This arm links a welding robot's shoulder and elbow reducers, whose parallel axes are 760 mm apart. Taking y from the robot's middle plane, the shoulder's output face is at y −158 (160 mm across, nine M10 threads at 68 mm radius and three at 48) and the elbow's at y −150 (136 mm across, six M12 at 54 mm radius); each has a 42 mm centring recess and an 8 mm dowel, at 62 and 54 mm radius, and they peak at 3000 and 1380 N m. Between 145 and 340 mm below the elbow axis the elbow's tail swings past at up to y −113 with a 16 mm cable beside it, two stop pins 120 mm from that axis span y −76 to −100, a 28 mm conduit must run up inside, and the shop, which makes 300 a year, can't fine-bore above 100 mm. The arm also carries that cable on its outer face and, on its inner face 200 mm from the shoulder axis, an M20 stop pin that meets the turret at both ends of the arm's travel.

Stiffness matters most, and the arm is hollow and curved, so it is sand-cast in ductile iron round a core. An arm that ran straight between its hubs' rims, at y −121 and −124, would leave only about 10 mm beside the elbow's tail, too little for the cable. This one bows outward until its inner face reaches y −179.

The waist is a box of about 130 × 85 mm with walls of 7 to 8 mm. In bending, even the full 3000 N m there gives about 29 MPa. The conduit runs inside, and openings at both ends let it in and out.

The reducers bolt to solid floors, 28 mm thick at the shoulder and 22 mm at the elbow, with the screws entering from outside. Their rims are too large to fine-bore, so each floor has a 36 mm bored seat for a ring that enters the reducer's recess. A radial slot takes each dowel, and so fixes the angle without fighting the ring. A cast lug reaches y −80, where it overlaps the elbow's stop pins by 20 mm.

The model, in CadQuery:

```python
"""Lower arm. The origin is on the shoulder axis (J2), in the robot's middle plane; Z points to the elbow axis (J3)."""

import math
import cadquery as cq

WAYS = {"X": cq.Vector(1, 0, 0), "Y": cq.Vector(0, 1, 0), "Z": cq.Vector(0, 0, 1)}
PITCH = {3: 0.5, 4: 0.7, 5: 0.8, 6: 1, 8: 1.25, 10: 1.5, 12: 1.75, 16: 2, 20: 2.5}  # ISO 261 coarse threads
CLEAR = {3: 3.4, 4: 4.5, 5: 5.5, 6: 6.6, 8: 9, 10: 11, 12: 13.5}  # ISO 273 clearance holes
HEAD = {3: (5.5, 2.5), 4: (7, 3), 5: (8.5, 4), 6: (10, 5), 8: (13, 6), 10: (16, 8), 12: (18, 10)}  # ISO 4762: head, key
LEAD_IN = 0.5
FIT = 0.03  # comes off a spigot or shaft that slides into its seat
SLOT_PLAY = 0.5  # a dowel may lie so far either way along its slot


def way(axis):
    """The direction of "+X", "-Y" and so on."""
    return WAYS[axis[-1]] * (-1 if axis[0] == "-" else 1)


def point(axis, level, spot=(0, 0)):
    """A spot on the plane across an axis: (y, z) across X, (x, z) across Y, (x, y) across Z."""
    u, v = spot
    return {"X": (level, u, v), "Y": (u, level, v), "Z": (u, v, level)}[axis[-1]]


def at(axis, level, spot=(0, 0)):
    """The place of a round part whose own z points along the axis."""
    return cq.Location(cq.Plane(point(axis, level, spot), point(axis, 0, (1, 0)), way(axis)))


def polar(r, angle, centre=(0, 0)):
    return centre[0] + r * math.cos(math.radians(angle)), centre[1] + r * math.sin(math.radians(angle))


def grid(us, vs):
    return [(u, v) for u in us for v in vs]


class Holes:
    """Equal holes in a face that looks along axis. kind: drilled, tapped or reamed; head: a counterbore (diameter, depth)."""

    def __init__(self, axis, level, spots, d, depth, kind="drilled", through=False, head=None):
        self.axis, self.level, self.spots = axis, level, spots
        self.d, self.depth = d, depth
        self.kind, self.through, self.head = kind, through, head

    @property
    def core(self):
        return round(self.d - PITCH[self.d] + 0.01, 1) if self.kind == "tapped" else self.d

    @property
    def drilled(self):
        return self.depth + 3 * PITCH[self.d] if self.kind == "tapped" and not self.through else self.depth

    def section(self):
        r, top = self.d / 2, 2 if self.head else 0
        mouth = [(self.head[0] / 2, top), (self.head[0] / 2, -self.head[1]), (r, -self.head[1])] if self.head else [(r, top)]
        core = [(self.core / 2, -self.depth), (self.core / 2, -self.drilled)] if self.drilled > self.depth else []
        end = self.drilled + self.through
        return [(0, top), *mouth, (r, -self.depth - self.through), *core, (0, -end)]


class Seat:
    """A stepped bore in a face that looks along axis: (diameter, depth) from the mouth inward, with a lead-in at each step."""

    def __init__(self, axis, level, spot, steps):
        self.axis, self.level, self.spots, self.steps = axis, level, [spot], steps

    def section(self):
        section, top = [(0, 0)], 0
        for d, depth in self.steps:
            section += [(d / 2 + LEAD_IN, -top), (d / 2, -top - LEAD_IN), (d / 2, -depth)]
            top = depth
        return [*section, (0, -top)]


class Facing:
    """A milled face that looks along axis: its outline as circles (one, if it is round), and the height that is cleared over it."""

    def __init__(self, axis, level, shape, height=4):
        self.axis, self.level, self.shape, self.height = axis, level, shape, height


def tapped(axis, level, spots, size, depth, through=False):
    return Holes(axis, level, spots, size, depth, "tapped", through)


def cleared(axis, level, spots, size, depth, sunk=0):
    """Through holes for screws of that size, counterbored so deep."""
    return Holes(axis, level, spots, CLEAR[size], depth, through=True, head=(math.ceil(HEAD[size][0] + 1), sunk) if sunk else None)


def reamed(axis, level, spots, d, depth, through=False):
    return Holes(axis, level, spots, d, depth, "reamed", through)


def slotted(axis, level, spot, d, depth, centre=(0, 0)):
    """A slot for a dowel. It points at the pilot or dowel that centres the piece, and so clocks it whatever their distance is."""
    along = (cq.Vector(*spot) - cq.Vector(*centre)).normalized()
    return Facing(axis, level - way(axis).y * depth, [(spot[0] + run * along.x, spot[1] + run * along.y, (d + FIT) / 2) for run in (-SLOT_PLAY, SLOT_PLAY)], depth)


def oblong(u0, u1, v0, v1, r):
    return [(u0 + r, v0 + r, r), (u1 - r, v0 + r, r), (u1 - r, v1 - r, r), (u0 + r, v1 - r, r)]


def spans(circles):
    """The straights of an outline, each from one circle to the next."""
    lines = []
    for (x0, y0, r0), (x1, y1, r1) in zip(circles, circles[1:] + circles[:1]):
        angle = math.degrees(math.atan2(y1 - y0, x1 - x0) - math.acos((r0 - r1) / math.hypot(x1 - x0, y1 - y0)))
        lines.append((polar(r0, angle, (x0, y0)), polar(r1, angle, (x1, y1))))
    return lines


def across(axis, level):
    return cq.Workplane({"X": "YZ", "Y": "XZ"}[axis], origin=point(axis, level))


def outline(axis, level, circles, inset=0):
    """The wire of straights and arcs that wrap these circles anticlockwise, on the plane across an axis."""
    if len(circles) == 1:
        x, y, r = circles[0]
        return across(axis, level).moveTo(x, y).circle(r - inset)
    lines = spans([(x, y, r - inset) for x, y, r in circles])
    wire = across(axis, level).moveTo(*lines[0][0])
    for (_, b), (c, _) in zip(lines, lines[1:] + lines[:1]):
        wire = wire.lineTo(*b)
        if math.dist(b, c) > 1e-6:
            wire = wire.tangentArcPoint(c, relative=False)
    return wire.close()


def pad(circles, start, end, inset=0):
    """Extrudes an outline along Y from start to end."""
    return outline("Y", start, circles, inset).extrude(start - end)


def drafted(circles, axis, levels):
    """Lofts an outline through levels (level, inset)."""
    return cq.Solid.makeLoft([outline(axis, level, circles, inset).val() for level, inset in levels], True)


def lathe_solid(section):
    """The solid of a section (radius, z) about z."""
    return cq.Workplane("XZ").polyline(section).close().revolve(360, (0, 0), (0, 1)).val()


def cut_all(part, tools):
    return part.newObject([part.val().cut(*tools).clean()])


def mill(part, *facings):
    """Cuts faces on a part."""
    return cut_all(part, [pad(face.shape, face.level, face.level + way(face.axis).y * face.height).val() for face in facings])


def machine(part, *features):
    """Cuts holes and seats into a part."""
    return cut_all(part, [lathe_solid(feature.section()).moved(at(feature.axis, feature.level, spot)) for feature in features for spot in feature.spots])


ARM_LENGTH = 760
GAUGE = 5


class Cycloid:
    """A two-stage cycloidal reducer. Its output face is at z = 0."""

    def __init__(self, carrier, output_spots, port, dowel):
        self.carrier = carrier
        self.output_spots = output_spots
        self.port = port  # where grease passes the output face
        self.dowel = dowel  # where a pin clocks the output face


J2_REDUCER = Cycloid(160, [polar(r, cluster + step) for cluster in (90, 210, 330) for r, step in ((68, -17), (68, 0), (68, 17), (48, 0))], (0, -70), polar(62, 150))
J3_REDUCER = Cycloid(136, [polar(54, row + step) for row in (0, 180) for step in (-30, 0, 30)], (0, -54), (0, 54))
CARRIER_DOWEL = (8, 20)  # half its length in each piece
PILOT_SEAT = (36, 8)


class Stop:
    """A shouldered steel stop pin in a polyurethane sleeve. It stands on z = 0, and is renewed after a hit."""

    def __init__(self, thread, screwed):
        self.thread, self.screwed = thread, screwed


J2_STOP = Stop(20, 26)
J2_FACE = -158  # Y of the J2 reducer's output
ARM_SIDE = [(0, 0, 124), (292, 258, -260), (830, 420, -801), (0, ARM_LENGTH, 91), (-686, 690, -598), (1875, 170, 2000)]
ARM_ROWS = [(-140, -118, -192, 4), (-60, -118, -196, 4), (20, -118, -202, 4), (110, -125, -219, 6), (200, -151, -247, 11), (300, -172, -263, 12),  # z, inner y, outer y, inner crown
            (390, -179, -267, 12), (480, -174, -259, 12), (570, -154, -230, 12), (660, -127, -198, 9), (760, -119, -184, 4), (870, -119, -179, 4)]
ARM_CROWN, ARM_EDGE, ARM_WALL = 10, 7, 7  # the outer crown. The crowns, at 135 from the middle, are the pattern's draft
ARM_FACE = -121
J3_FACE = -150  # Y of the J3 reducer's output
SHOULDER_FLOOR, ELBOW_FLOOR = -186, -172
SHOULDER_SCOOP = [(0, 0, 113), (-42, 152, 52)]
ELBOW_SCOOP = [(-18, 648, 48), (0, ARM_LENGTH, 80)]
ARM_LUG, ARM_LUG_Y = (-17, 11, 622, 650), -80  # x from and to, z from and to
SADDLE_PADS = [(256, -258), (536, -246)]  # z, y
SADDLE_X, SADDLE_SPAN = -42, 38
CONDUIT_PADS = [(-40, 160, -186)]  # x, z, y. Above this saddle the conduit slides, and J3 draws its slack from the arm
CONDUIT_SPAN = 50
J3 = (0, ARM_LENGTH)
SHOULDER_HUB = Facing("+Y", ARM_FACE, [(0, 0, 135)], 10)
ELBOW_HUB = Facing("+Y", ARM_FACE - 3, [(*J3, 100)], 13)  # 3 clear of the heads of the J3 case screws
SADDLE_FACES = [Facing("-Y", y, oblong(SADDLE_X - 40, 12, z - 14, z + 14, 7), 8) for z, y in SADDLE_PADS]
J2_CARRIER_SEAT, J3_CARRIER_SEAT = (Seat("+Y", face + 4, spot, [(unit.carrier + 2, 4)]) for face, spot, unit in ((J2_FACE, (0, 0), J2_REDUCER), (J3_FACE, J3, J3_REDUCER)))
PILOT_SEATS = [Seat("+Y", face, spot, [PILOT_SEAT]) for face, spot in ((J2_FACE, (0, 0)), (J3_FACE, J3))]
J2_CARRIER_HOLES = cleared("-Y", SHOULDER_FLOOR, J2_REDUCER.output_spots, 10, J2_FACE - SHOULDER_FLOOR, 0.5)
J3_CARRIER_HOLES = cleared("-Y", ELBOW_FLOOR, [(u, ARM_LENGTH + v) for u, v in J3_REDUCER.output_spots], 12, J3_FACE - ELBOW_FLOOR, 0.5)
J2_GREASE_HOLE = tapped("-Y", SHOULDER_FLOOR, [J2_REDUCER.port], 8, J2_FACE - SHOULDER_FLOOR, True)
J3_GREASE_HOLE = tapped("-Y", ELBOW_FLOOR, [(0, ARM_LENGTH - J3_REDUCER.port[1])], 8, J3_FACE - ELBOW_FLOOR, True)
SADDLE_HOLES = [tapped("-Y", y, grid((SADDLE_X - SADDLE_SPAN / 2, SADDLE_X + SADDLE_SPAN / 2), (z,)), 5, 8) for z, y in SADDLE_PADS]
ARM_DRAIN_HOLES = Holes("+Y", ARM_FACE - 1, [(-40, 146), (-40, 176), (-28, 626), (-28, 656)], 6.6, 34, through=True)  # they hold the casting in its fixture, and drain the arm
CONDUIT_HOLES = [Holes("-Y", y, grid((x - CONDUIT_SPAN / 2, x + CONDUIT_SPAN / 2), (z,)), 5, 8, "tapped", head=(18, 0)) for x, z, y in CONDUIT_PADS]
J2_STOP_HOLE = Holes("+Y", ARM_FACE, [(-7, 200)], J2_STOP.thread, J2_STOP.screwed + 3, "tapped", head=(46, 0))
J2_DOWEL_AT, J3_DOWEL_AT = (-J2_REDUCER.dowel[0], J2_REDUCER.dowel[1]), (0, ARM_LENGTH - J3_REDUCER.dowel[1])
J2_DOWEL_SLOT = slotted("+Y", J2_FACE, J2_DOWEL_AT, CARRIER_DOWEL[0], 11)  # each dowel is pressed into its carrier
J3_DOWEL_SLOT = slotted("+Y", J3_FACE, J3_DOWEL_AT, CARRIER_DOWEL[0], 11, J3)
ARM_GAUGES = [reamed("-X", -r, [(-136, z)], GAUGE, 13, True) for _, z, r in (ARM_SIDE[0], ARM_SIDE[3])]
ARM_EARTH_HOLE = Holes("-Y", SHOULDER_FLOOR - 2, [(-64, 85)], 4, 10, "tapped", head=(18, 0))  # its seat stays bare


def bowed(wall):
    """The lower arm seen from the front, crowned across its width."""
    sections, levels = [], [z for z, *_ in ARM_ROWS]
    for x in (-135, 0, 135):
        near = cq.Edge.makeSpline([cq.Vector(x, y - crown * bool(x) - wall, z) for z, y, _, crown in ARM_ROWS], parameters=levels)
        far = cq.Edge.makeSpline([cq.Vector(x, y + ARM_CROWN * bool(x) + wall, z) for z, _, y, _ in ARM_ROWS], parameters=levels)
        sections.append(cq.Wire.assembleEdges([near, cq.Edge.makeLine(near.endPoint(), far.endPoint()), far, cq.Edge.makeLine(far.startPoint(), near.startPoint())]))
    return cq.Solid.makeLoft(sections)


def arm_body():
    """The lower arm's outside, with stock on its faces and pads."""
    body = pad(ARM_SIDE, -290, -100).intersect(bowed(0))
    body = body.faces("%BSPLINE").faces("<Y").edges().fillet(ARM_EDGE)
    body = body.faces("%BSPLINE").faces(">Y").edges().fillet(3)
    x0, x1, z0, z1 = ARM_LUG
    body = body.union(drafted(oblong(-150, ARM_LUG_Y, z0, z1, 5), "X", [(x, abs(x) / 30) for x in (x0, 0, x1)]))
    for z, y in SADDLE_PADS:
        body = body.union(drafted(oblong(y - 2, y + 22, z - 12, z + 12, 4), "X", [(x, abs(x) / 50) for x in (SADDLE_X - 30, 0, 4)]))
    return body.union(drafted([(*J2_STOP_HOLE.spots[0], 22)], "Y", [(-165, -6), (J2_STOP_HOLE.level + 2, 0)]))


def arm_rooms():
    """The hollow between the two scoops, which the conduit runs in."""
    rooms = pad(ARM_SIDE, -290, -100, ARM_WALL + 1).intersect(bowed(ARM_WALL))
    for hub, floor, low, high in (((0, 0, 127), SHOULDER_FLOOR, -140, 60), ((*J3, 93), ELBOW_FLOOR, 712, 870)):
        rooms = rooms.cut(pad([hub], floor, -100))
        rooms = rooms.cut(pad(oblong(-140, 140, low, high, 0), -290, floor))
    rooms = rooms.union(pad(SHOULDER_SCOOP, -290, SHOULDER_FLOOR))
    rooms = rooms.union(pad(ELBOW_SCOOP, -290, ELBOW_FLOOR))
    for holes in (*CONDUIT_HOLES, ARM_EARTH_HOLE):
        for spot in holes.spots:
            rooms = rooms.cut(pad([(*spot, 7)], holes.level - 2, -130))
    for holes in SADDLE_HOLES:
        for spot in holes.spots:
            rooms = rooms.cut(pad([(*spot, 7)], holes.level - 2, holes.level + 16))
    return rooms.cut(pad([(*J2_STOP_HOLE.spots[0], 18)], -168, J2_STOP_HOLE.level))


def arm_recesses():
    """The recesses that the two reducers reach into."""
    shoulder = [(0, -100), (114, -100), (113, -163), (109, -168), (94, -168), (88, J2_FACE + 4), (77, J2_FACE + 4), (77, J2_FACE + 2), (0, J2_FACE + 2)]
    elbow = [(0, -100), (79, -100), (78, J3_FACE + 6), (76, J3_FACE + 4), (65, J3_FACE + 4), (65, J3_FACE + 2), (0, J3_FACE + 2)]
    return [lathe_solid(shoulder).moved(at("+Y", 0)), lathe_solid(elbow).moved(at("+Y", 0, J3))]


arm = cut_all(arm_body(), [arm_rooms().val(), *arm_recesses()])
arm = mill(arm, SHOULDER_HUB, ELBOW_HUB, *SADDLE_FACES, J2_DOWEL_SLOT, J3_DOWEL_SLOT)
arm = machine(arm, J2_CARRIER_SEAT, J3_CARRIER_SEAT, *PILOT_SEATS, J2_CARRIER_HOLES, J3_CARRIER_HOLES, J2_GREASE_HOLE, J3_GREASE_HOLE, ARM_DRAIN_HOLES, *SADDLE_HOLES, *CONDUIT_HOLES,
              J2_STOP_HOLE, ARM_EARTH_HOLE, *ARM_GAUGES)

result = arm
```
